Each driven wheel of a court robot gets its power through a short gear train, and this gear sits at both ends of it: on the motor's shaft and on the wheel's axle. Both shafts are 8 mm and end 17 mm from the fork's side plate. Each has a 3 mm cross hole 13 mm from that plate, for a spring pin 3 x 18 mm.

The gear between them has 21 teeth, module 1.5, 20° pressure angle, 9 mm face, and starts 0.5 mm off the plate. Its centre is 35.25 mm from either shaft. Upright bars stand 24 mm to each side of the shafts. The fork's top plate lies 21.5 mm above the motor's shaft, and reaches over the gears.

Torque is 1 N m in normal running and 3 N m at peak, in both directions. The train is open, runs dry on an indoor court, and should be quiet. Twelve a year.

The centre distance settles the teeth: 2 × 35.25/1.5 − 21 = 26. The pitch diameter is then 39 mm and the tips reach 42 mm, which leaves 3 mm to the bars, but only 0.5 mm between the motor's gear and the top plate.

Acetal runs quietly without oil and hobs cleanly. At 3 N m the tooth force is 3/0.0195 = 154 N. On a 9 mm face that bends the tooth root to about 154/(9 × 1.5 × 0.35) = 33 MPa, which acetal takes as a short peak.

A set screw would creep loose in plastic, so the torque goes through the cross pin. An 18 mm hub carries it, as wide as the pin is long. The pin lies 12.5 mm from the gear's face, clear of the teeth, and the hub ends at 16.5 mm, level with the shaft. At peak the pin presses on the hub with about 15 MPa.

The blank is turned and reamed to 8.02 mm, hobbed, then cross-drilled in a jig.

The part in build123d (millimetres):

```python
"""Drive gear. Its toothed face lies on z = 0, 0.5 mm off the fork's side plate, and its hub points away from that plate."""

import math
from build123d import *

X = Vector(1, 0, 0)
SIDES = (-1, 1)


def sin(degrees):
    return math.sin(math.radians(degrees))


def cos(degrees):
    return math.cos(math.radians(degrees))


EDGE = 0.5  # lead-in chamfers
AXLE_D = 8
MODULE, BACKLASH = 1, 0.1
DRIVE_MODULE = 1.5
DRIVE_TEETH = 26
DRIVE_W = 9
AXLE_BORE = AXLE_D + 0.02
GEAR_HUB_D = 18
GEAR_L = 16.5
GEAR_PIN = 12.5
CROSS_PIN_D = 3


def drill(at, way, d, depth):
    """A flat-ended hole in the piece that is being built."""
    add(Solid.make_cylinder(d / 2, depth, Plane(at, z_dir=way)), mode=Mode.SUBTRACT)


def outline(points, radius=0):
    """A sketch inside straight edges, with its corners rounded."""
    with BuildSketch() as sketch:
        area = sum(a[0] * b[1] - b[0] * a[1] for a, b in zip(points, [*points[1:], points[0]]))
        Polygon(*(points if area > 0 else points[::-1]), align=None)
        if radius:
            fillet(sketch.vertices(), radius)
    return sketch.sketch


def contour(steps):
    """(r, z) points of a stepped round, from the bottom up. steps is z, diameter, z, diameter ... z; a diameter may be (diameter, chamfer below, chamfer above), and a bore's chamfers are negative."""
    points = []
    for low, size, high in zip(steps[0::2], steps[1::2], steps[2::2]):
        d, below, above = size if isinstance(size, tuple) else (size, 0, 0)
        points += [(d / 2 - below, low), (d / 2, low + abs(below))] if below else [(d / 2, low)]
        points += [(d / 2, high - abs(above)), (d / 2 - above, high)] if above else [(d / 2, high)]
    return points


def half_section(outer, inner=None):
    inside = contour(inner)[::-1] if inner else [(0, outer[-1]), (0, outer[0])]
    return Plane.XZ * outline([*contour(outer), *inside])


def broken(d, edge=EDGE):
    """A diameter with both its ends chamfered."""
    return (d, edge, edge)


def teeth(count, module=MODULE, backlash=BACKLASH):
    """A sketch of 20 degree involute teeth, one of them on +x."""
    pitch = module * count / 2
    base, tip, root = pitch * cos(20), pitch + module, pitch - 1.25 * module
    roll = lambda r: math.degrees(math.tan(math.acos(base / r)) - math.acos(base / r))
    half = lambda r: 90 / count - math.degrees(backlash / 2 / pitch) + roll(pitch) - roll(max(r, base))
    spot = lambda r, a: (r * cos(a), r * sin(a))
    low = max(base, root + 0.3 * module)
    foot = half(low) + math.degrees(0.18 * module / root)
    with BuildLine() as tooth:
        for s in SIDES:
            Line(spot(root, s * foot), spot(low, s * half(low)))
            ThreePointArc(*[spot(r, s * half(r)) for r in (low, pitch, tip)])
        ThreePointArc(spot(tip, -half(tip)), spot(tip, 0), spot(tip, half(tip)))
        Line(spot(root, foot), spot(root, 360 / count - foot))
    return Face(Wire([edge.rotate(Axis.Z, 360 * k / count) for k in range(count) for edge in tooth.edges()]))


def tip_d(count, module=MODULE):
    return module * (count + 2)


def cut_teeth(count, low, high, module=MODULE):
    """Cuts the gaps into the gear blank that is being built."""
    with BuildSketch(Plane.XY.offset(low)) as gaps:
        Circle(tip_d(count, module) / 2 + 1)
        add(teeth(count, module), mode=Mode.SUBTRACT)
    extrude(gaps.sketch, amount=high - low, mode=Mode.SUBTRACT)


DRIVE_GEAR = ([0, tip_d(DRIVE_TEETH, DRIVE_MODULE), DRIVE_W, (GEAR_HUB_D, 0, EDGE), GEAR_L], [0, broken(AXLE_BORE, -EDGE), GEAR_L])

with BuildPart() as part:
    revolve(half_section(*DRIVE_GEAR), Axis.Z)
    cut_teeth(DRIVE_TEETH, 0, DRIVE_W, DRIVE_MODULE)
    drill((-GEAR_HUB_D, 0, GEAR_PIN), X, CROSS_PIN_D, 2 * GEAR_HUB_D)

result = part.part
```
